When a robot vacuum docks, the dock sucks its bin empty through a port; while the robot cleans, that port must stay shut. Design the door, which lies on the outside of the bin's flat wall. From the port's centre, the opening reaches 15.1 mm to each side and 7.5 mm up and down. A collar leaves room for 20 mm outboard, 17.5 inboard, 13 up and 11 down, and space to swing outward. The robot's fan pulls the door inward with 0.45 kPa, or 3 kPa if the inlet blocks. It must open wide at 0.3 kPa from the dock. Dust and hair pass it daily. One per robot, 30,000 a year.

A hinge pin would catch hair, so the door is its own hinge: a rubber sheet glued along a 4 mm strip at its outboard edge. Die-cut EPDM needs no mould. It measures 35.6 × 21.5 mm with rounded corners, and laps the opening by 1.5 mm or more on every side. Thickness has to satisfy both directions. At 0.3 kPa the dock pulls with 0.14 N, 15 mm from the hinge line. With a modulus of 3 MPa, a sheet of 1.5 mm then bends by some 20 mm at its free edge, so it swings well clear. Pulled inward at 3 kPa, it bows about 1.4 mm into the opening but should stay on its rim; a thinner sheet might be drawn through. Both figures need a test.

CAD program (OpenSCAD, mm):

```openscad
// Port flap. A door, fast along its outboard edge: the robot's fan draws it shut, and 0.3 kPa from the dock swings it outward.
//
// The origin is the middle of the face that lies on the bin's wall, 1.2 mm outboard of the port's centre and 1.5 mm above it; -x is outboard, +y is up.

$fn = 96;

PORT_FLAP = [35.6, 21.5, 1.5];

module box_at(width, height, radius) {
    offset(r = radius)
        square([width - 2 * radius, height - 2 * radius], center = true);
}

module flap(width, height, thickness) {
    linear_extrude(thickness)
        box_at(width, height, radius = 3);
}

flap(PORT_FLAP[0], PORT_FLAP[1], PORT_FLAP[2]);
```
